- Carries the turning of a sun tracker's elevation gear across the head to the flange on the other side.
- Datum: mid-plane between the head's walls; left is minus, mm.
- Left hub: bore 15, from −76 to −62. Right hub: the same bore, from +60.5 to +76. Each is driven by a 5 × 5 × 12 parallel key, put in from outside after the hub, and held by an M6 end screw that must draw the hub tight.
- Bearing 6002 (bore 15, width 9) from +51.5 to +60.5, pressed on.
- The shaft passes the gear's hollow input, bore 19, on the left.
- A switch flag, bore 17.5, sits centred at −11 with an M3 set screw, in line with both keys.
- Torque 21 N·m at most, when someone pushes the linkage; slow, reversing.
- 300 a year, partly exposed to damp.

Twist between the two sides spoils the aim, so the shaft should be as thick as the gear's 19 mm bore allows. Bright 303 bar of 17.46 mm leaves 0.77 mm all round and needs turning only at its ends.

Those ends step down to 15 mm. The shoulders, at −62 and +51.5, meet the left hub and the bearing. The bearing's seat is 15.01 mm for a press fit; beyond it the shaft drops to 14.97 mm, so the hubs slide on.

The shaft ends 0.3 mm inside each hub's outer face, so the M6 screws clamp the hubs and don't bottom on the shaft.

Both keyseats are open at the end to let the keys in last. They and the flag's notch, 0.7 mm deep, lie on one line and are milled in one set-up, which fixes their phase. A keyseat's flank, 2.5 × 9.5 mm, takes 21,000 / 7.5 = 2,800 N, or about 120 MPa.

The part in build123d (millimetres):

```python
"""Elevation shaft."""

from math import cos, hypot, radians, sin
from build123d import *

PITCH = {2: 0.4, 3: 0.5, 4: 0.7, 5: 0.8, 6: 1, 8: 1.25}
LEAD_IN = 0.5
HEAD_W = 130
PILOT_L = 3
HUB_T = 8
IDLE_NOSE_L = 4.5
SHAFT_D = 17.462
JOURNAL_D = 15
KEY_W = 5
KEY_L = 12
KEYSEAT_DEEP = 3
BEARING_W = 9
FLAG_Z = 51
FLAG_L = 6
NOTCH_W, NOTCH_DEEP = 3.175, 0.7  # a notch under a set screw clocks its piece and sets it lengthwise
SHAFT_END = HEAD_W / 2 + HUB_T + PILOT_L - 0.3
BEARING_END = IDLE_NOSE_L + BEARING_W
DRIVE_SHOULDER, IDLE_SHOULDER = PILOT_L - HEAD_W / 2, HEAD_W / 2 - BEARING_END
SHAFT_THREAD = 11
DOWN = (Align.CENTER, Align.CENTER, Align.MAX)
FLIP = Rot(180, 0, 0)


def polar(r, angle):
    return r * cos(radians(angle)), r * sin(radians(angle))


def frame(origin, z, x=None):
    return Location(Plane(origin, x_dir=x, z_dir=z))


def radial(r, angle, z):
    """A place on a round piece, its z pointing outward."""
    return frame((*polar(r, angle), z), (*polar(1, angle), 0), (0, 0, 1))


def on(z, points, below=False):
    """Places on a face at height z that looks up, or down."""
    return [Pos(x, y, z) * (FLIP if below else Location()) for x, y in points]


def steps(*rows):
    """Half section of a turned shape; each row is diameter, from, to."""
    with BuildSketch(Plane.XZ) as half:
        for d, z0, z1 in rows:
            with Locations((0, z0)):
                Rectangle(d / 2, z1 - z0, align=Align.MIN)
    return half.sketch


def rims(builder, *wanted):
    """The circular edges (diameter, z) about the axis."""
    return [e for e in builder.edges().filter_by(GeomType.CIRCLE) if hypot(e.arc_center.X, e.arc_center.Y) < 0.01
            and any(abs(2 * e.radius - d) < 0.005 and abs(e.arc_center.Z - z) < 0.005 for d, z in wanted)]


def drill(places, d, depth):
    with Locations(*places):
        Cylinder(d / 2, depth, align=DOWN, mode=Mode.SUBTRACT)


def core_d(size, pitch=None):
    return round(size - (pitch or PITCH[size]) + 0.01, 1)


def core_depth(size, depth):
    """Full depth of the tap drill under a blind thread."""
    return depth + 2.5 * PITCH[size]


def tap_blind(places, size, depth):
    drill(places, size, depth)
    drill(places, core_d(size), core_depth(size, depth))


def notch(place):
    with Locations(place):
        Box(NOTCH_W, 4 * NOTCH_W, NOTCH_DEEP, align=DOWN, mode=Mode.SUBTRACT)


def keyseat(end):
    """Open at the shaft's end (1 or -1), so that the key goes in after the hub."""
    with BuildSketch(Plane.XZ.offset(KEYSEAT_DEEP - JOURNAL_D / 2)) as seat:
        with Locations((0, end * SHAFT_END)):
            SlotOverall(2 * KEY_L, KEY_W, rotation=90)
    return seat.sketch


FLAG_NOTCH = radial(SHAFT_D / 2, 90, FLAG_Z + FLAG_L / 2 - HEAD_W / 2)

slip_d = JOURNAL_D - 0.03
with BuildPart() as shaft:
    revolve(steps((slip_d, -SHAFT_END, SHAFT_END), (SHAFT_D, DRIVE_SHOULDER, IDLE_SHOULDER), (JOURNAL_D + 0.01, 0, IDLE_SHOULDER + BEARING_W - 0.5)), Axis.Z)
    chamfer(rims(shaft, (slip_d, -SHAFT_END), (slip_d, SHAFT_END)), LEAD_IN)
    tap_blind(on(SHAFT_END, [(0, 0)]) + on(-SHAFT_END, [(0, 0)], below=True), 6, SHAFT_THREAD)
    for end in (-1, 1):
        extrude(keyseat(end), -KEYSEAT_DEEP, mode=Mode.SUBTRACT)
    notch(FLAG_NOTCH)

result = shaft.part
```
